A walk-behind concrete screed has a welded frame, and this member ties its left and right posts together. The posts are 40 mm square with corners rounded to 4 mm, and their inner faces are 566 mm apart. The member lies flush with the posts' rear faces and with their top or bottom ends. At the rear of the frame, two uprights 40 mm wide are also welded against its side, centred 147 mm either side of its middle. They carry the console and the balance weights. In a 3 g jolt each upright loads it with about 500 N fore and aft and 400 N downward. Both ends are welded all round, and the whole frame later passes through an oven at about 200 °C. It works outdoors in rain and cement splash. The frame uses three, so 900 are needed a year.

The member is short and loaded from two directions, so a square tube suits it: equally stiff both ways, with flat faces to weld to. I take 30 x 30 x 2 in S355, sawn square to 566 mm. It is narrower than the 40 mm posts, which leaves room for a fillet weld on two sides. On the two flush sides it gets a butt weld, which at the rear fills the groove along the post's rounded corner.

The loads act 136 mm from the ends. Taken as simply supported, that is 500 x 136 = 68,000 N mm one way and 54,400 the other. With a section modulus of about 1,820 mm³ the corner sees 37 + 30 = 67 MPa, low enough for welded joints under repeated jolts.

Welding seals both ends, and the trapped air would blow through the last weld and expand again in the oven. One 4 mm hole, 40 mm from an end, vents it. Set facing down, it also lets water out. There is nothing else to machine.

CAD program (build123d, mm):

```python
"""Cross tube, drawn upright from its left end at z = 0. In the frame it lies level, with -x facing down."""

from build123d import *

RAIL = 30
TUBE_WALL = 2
TUBE_R = 4
INNER_Y = 283
RIVET_NUT_D, VENT_D = 9, 4
CUT = Mode.SUBTRACT


def rod(d, a, b, mode=Mode.ADD):
    way = Vector(b) - Vector(a)
    add(Solid.make_cylinder(d / 2, way.length, Plane(Vector(a), z_dir=way)), mode=mode)


def box_tube(w, h, length, wall=TUBE_WALL):
    with BuildSketch() as section:
        RectangleRounded(w, h, TUBE_R)
        RectangleRounded(w - 2 * wall, h - 2 * wall, TUBE_R - wall, mode=CUT)
    extrude(section.sketch, length)


size = RAIL
length = 2 * INNER_Y
nuts = ()
vent = True

with BuildPart() as part:
    box_tube(size, size, length)
    for z in nuts:
        rod(RIVET_NUT_D, (0, 0, z), (size, 0, z), CUT)
    if vent:
        rod(VENT_D, (0, 0, 40), (-size, 0, 40), CUT)

result = part.part
```
